A clip-on light for a drone has its driver board in an open-topped box. The lid closes that box, holds the board down and lets about 5 W of heat out.

Datum: the board's top face, at the box's centre.
- Box: 40 mm wide, 39.6 mm long, 1.5 mm walls, rim 6.3 mm up. Its front wall has an opening 26 mm wide, from 1.9 mm up to the rim, which the lid must fill without pinching a 1.2 mm lead that enters at the middle of its lower edge and reaches 2.1 mm up.
- Board: 1.2 mm thick, on four posts, with holes over two of them at x 14.5, y −14.2 mm and x −14.5, y 14.2 mm (front toward −y, z up). Below them the posts have pilot holes for 2 mm thread-forming screws, whose heads are 3.8 mm across and 1.7 mm high.
- Heat sink on the board: 19.7 mm square, centred, top 9.8 mm up. It must stand in free air.
- 1,000 a year; no money for tooling.

With no tool to pay for, I print the lid in PA12 powder. That also lets long posts and tongues hang from a thin roof without supports.

Two posts 4.6 mm across reach from the roof to the board. The lid's screws run through them, so the same two screws clamp the board and close the box. Where the posts join the roof they thicken to 6 mm.

A 22.7 mm square window leaves 1.5 mm of air round the heat sink, whose top ends flush with the lid's.

The lid's edge stays 0.5 mm above the box's rim and leaves a slit for warm air. Only a low strip at the rear rests on the rim. At the front a tongue 25.6 mm wide drops into the opening and fills it but for 0.6 mm at the bottom.

The roof is 1.2 mm thick and the edge 1.5 mm, rounded on top. One screw head lies flush; the front one stands 0.9 mm proud.

The part in CadQuery (millimetres):

```python
"""Housing lid. The board's top face lies at z = 71.6, the box's centre at x = 0, y = 12.2."""

import cadquery as cq

CLEAR = {1.4: 1.6, 1.6: 1.8, 1.7: 1.9, 2: 2.2}
WALL = 1.2
PIN_PITCH = 2.65
PIN_W = 1.15
PIN_COUNT = 8
PIN_SINK_W = (PIN_COUNT - 1) * PIN_PITCH + PIN_W
SADDLE_HALF = 20
HOUSING_Y, HOUSING_TOP, HOUSING_WALL = (-7.6, 32), 77.9, 1.5
HOUSING_POSTS = [(14.5, -2), (-14.5, 26.4), (-14.5, -2), (14.5, 26.4)]  # the box's four posts; the first two take the lid's screws
DRIVER_Z = 70.4
DRIVER_T = 1.2
DRIVER_Y = sum(HOUSING_Y) / 2
LID_Z, TONGUE_HALF, LID_SUNK = (78.4, 81.4), 12.8, (0.8, 1.7)  # only the front screw's head stands proud
LEAD_Z = 75


def rounded_block(width, depth, height, radius):
    """A block on the lid's lower plane, centred on the box, with rounded upright edges."""
    return (
        cq.Workplane("XY", origin=(0, DRIVER_Y, LID_Z[0]))
        .box(width, depth, height, centered=(True, True, False))
        .edges("|Z")
        .fillet(radius)
    )


def tongue(y, z0, z1):
    return cq.Workplane("XY", origin=(0, y, z0)).box(
        2 * TONGUE_HALF, HOUSING_WALL, z1 - z0, centered=(True, False, False)
    )


def pegs(places, d, z0, z1):
    """Bosses or holes along z, d across."""
    return cq.Workplane("XY", origin=(0, 0, z0)).pushPoints(places).circle(d / 2).extrude(z1 - z0)


def make_housing_lid():
    (y0, y1), (z0, z1) = HOUSING_Y, LID_Z
    lid = rounded_block(2 * SADDLE_HALF, y1 - y0, z1 - z0, 1.5).faces(">Z").edges().fillet(1)
    lid = lid.cut(
        rounded_block(2 * (SADDLE_HALF - HOUSING_WALL), y1 - y0 - 2 * HOUSING_WALL, z1 - z0 - WALL, 0.8)
    )
    lid = lid.union(tongue(y0, LEAD_Z - 0.9, z0))
    lid = lid.union(tongue(y1 - HOUSING_WALL, HOUSING_TOP, z0))

    # posts that clamp the driver board
    screws = HOUSING_POSTS[:2]
    lid = lid.union(pegs(screws, 4.6, DRIVER_Z + DRIVER_T, z1 - 0.5))
    lid = lid.union(pegs(screws, 6, z0, z1 - 0.5))
    lid = lid.cut(pegs(screws, CLEAR[2], DRIVER_Z, z1))
    for place, sunk in zip(HOUSING_POSTS, LID_SUNK):
        lid = lid.cut(pegs([place], 4.1, z1 - sunk, z1))

    # the driver's heat sink stands flush in this window
    return lid.cut(rounded_block(PIN_SINK_W + 3, PIN_SINK_W + 3, z1 - z0, 1.5))


result = make_housing_lid()
```
